The fixed upright inside a lifting robot column; the moving part runs on two rails on its rear face. Datum: the lift screw's axis and the upright's lower end.

- Rails: 23 mm wide, 1,060 long, starting 28 mm up, 45 mm either side of the axis, seated on a plane 56 mm behind it. Each has 18 M6 screws, the first 48 mm up, then every 60.
- An upper stop is held on the same plane by two M8 screws on the centreline, 1,011 and 1,035 mm up.
- Foot: the lower end is welded to a flange 247.8 mm square and 15 mm thick, centred on the axis.
- Inside: units 86 mm in diameter round the axis up to 61 mm, and a moving nut 80 mm across above.
- The nut's grease nipple faces left and must be reached at 854 mm.
- Outside: a moving square tube, 230 mm inside, centred on the axis; ceiling at 1,115 mm.
- Load: 1,150 N m bending, 1,070 N m twist.
- 200 a year.

Bending and twist come from every side, so I want a closed section, and the screw has to run inside it. A 150 mm square tube in S235 with 8 mm walls does both. With its rear face milled, its section modulus is about 180,000 mm³, so 1,150 N m gives roughly 6 MPa; stiffness is what the size buys.

The tube stands 18 mm forward of the screw's axis. This puts its rear wall where the rails need it and still leaves 6 mm between that wall and the 86 mm units inside.

A sawn tube is neither flat nor straight enough for rails. One millimetre is milled off the rear face after welding, so both rails share one plane. A tube within the usual tolerance may bow by 0.15% of its length, 1.6 mm here, which is more than the cut takes off. Under both rails and the stop, the rear face of the welded tube must therefore lie between two parallel planes 0.8 mm apart before it is milled; a tube that does not is pressed straight or left out.

The cut ends 15 mm above the lower end, since one that ran right down would take the rear weld off the foot flange; the rails only start at 28 mm. Their outer edges lie 56.5 mm from the middle, inside the flat between the tube's rounded corners. The M6 and M8 threads go through the remaining 7 mm.

The 1,095 mm length covers the rails and stays under the ceiling. A 22 mm hole in the left wall lets the grease gun through.

The part in CadQuery (millimetres):

```python
"""Mast. The origin is the middle of the tube's lower end, 18 mm in front of the lift screw's axis; y points to the rear, z up."""

import cadquery as cq

LIFT_RANGE = (-60, 640)  # how far the moving part goes down and up from the height at which CARRIAGE_Z and NUT_TOP are given
DECK_Z = 100
COLUMN_PLATE = (450, 20)
PLATE_TOP = DECK_Z + COLUMN_PLATE[1]
SLEEVE = (240, 5)
MAST = (150, 8)
MAST_TOP = 1230
MAST_FLANGE = (247.8, 15)
MAST_Z = PLATE_TOP + MAST_FLANGE[1]
RAIL_Z = 163
RAIL_GAUGE = 90
RAIL_SEAT = 1
SEAT_FOOT = 15  # the milled face ends this far above the lower end, clear of the weld to the foot flange
RAIL_HOLES = (20, 60, 18)
CARRIAGE = (48, 40, 84)
CARRIAGE_Z = (278, 528)
LIFT_STOP, LIFT_STOP_SCREWS = (35, 35, 80), (12, 8, 50)  # between the rails; its two screws: from the middle, thread, length
CARRIER = (210, 346, 19)
BUFFER = (30, 35)
CARRIER_Z, RAIL_Y = sum(CARRIAGE_Z) / 2, SLEEVE[0] / 2 - SLEEVE[1] - CARRIER[2] - CARRIAGE[1]
MAST_Y = RAIL_Y + RAIL_SEAT - MAST[0] / 2
GREASE_PORT = 22
NUT_TOP = 355
NUT_FLANGE = (74, 12)


def make_box_tube(w, h, wall, length):
    bore = (
        cq.Workplane("XY")
        .box(w - 2 * wall, h - 2 * wall, length, centered=(True, True, False))
        .edges("|Z")
        .fillet(wall)
    )
    return (
        cq.Workplane("XY")
        .box(w, h, length, centered=(True, True, False))
        .edges("|Z")
        .fillet(2 * wall)
        .cut(bore)
    )


RAIL_HEIGHTS = [RAIL_HOLES[0] + k * RAIL_HOLES[1] for k in range(RAIL_HOLES[2])]
LIFT_STOP_Z = CARRIER_Z + LIFT_RANGE[1] + BUFFER[1] + LIFT_STOP[2]
LIFT_STOP_HEIGHTS = (-LIFT_STOP_SCREWS[0], LIFT_STOP_SCREWS[0])
NUT_NIPPLE_Z = NUT_TOP - NUT_FLANGE[1] / 2

blank = make_box_tube(MAST[0], *MAST, MAST_TOP - MAST_Z)
seat = cq.Workplane("XY", origin=(0, MAST[0] / 2, SEAT_FOOT)).box(
    MAST[0], 2 * RAIL_SEAT, MAST_TOP, centered=(True, True, False)
)
mast_threads = (
    cq.Workplane("XZ", origin=(0, RAIL_Y - MAST_Y, 0))
    .pushPoints([(side * RAIL_GAUGE / 2, RAIL_Z + h - MAST_Z) for h in RAIL_HEIGHTS for side in (-1, 1)])
    .circle(6 / 2)
    .extrude(MAST[1] - RAIL_SEAT)
)
mast_stop_threads = (
    cq.Workplane("XZ", origin=(0, RAIL_Y - MAST_Y, 0))
    .pushPoints([(0, LIFT_STOP_Z + h - MAST_Z) for h in LIFT_STOP_HEIGHTS])
    .circle(LIFT_STOP_SCREWS[1] / 2)
    .extrude(MAST[1] - RAIL_SEAT)
)
mast_port = (
    cq.Workplane("YZ", origin=(-MAST[0] / 2, -MAST_Y, NUT_NIPPLE_Z + LIFT_RANGE[1] - MAST_Z))
    .circle(GREASE_PORT / 2)
    .extrude(MAST[1])
)

result = blank.cut(seat).cut(mast_threads).cut(mast_stop_threads).cut(mast_port)
```
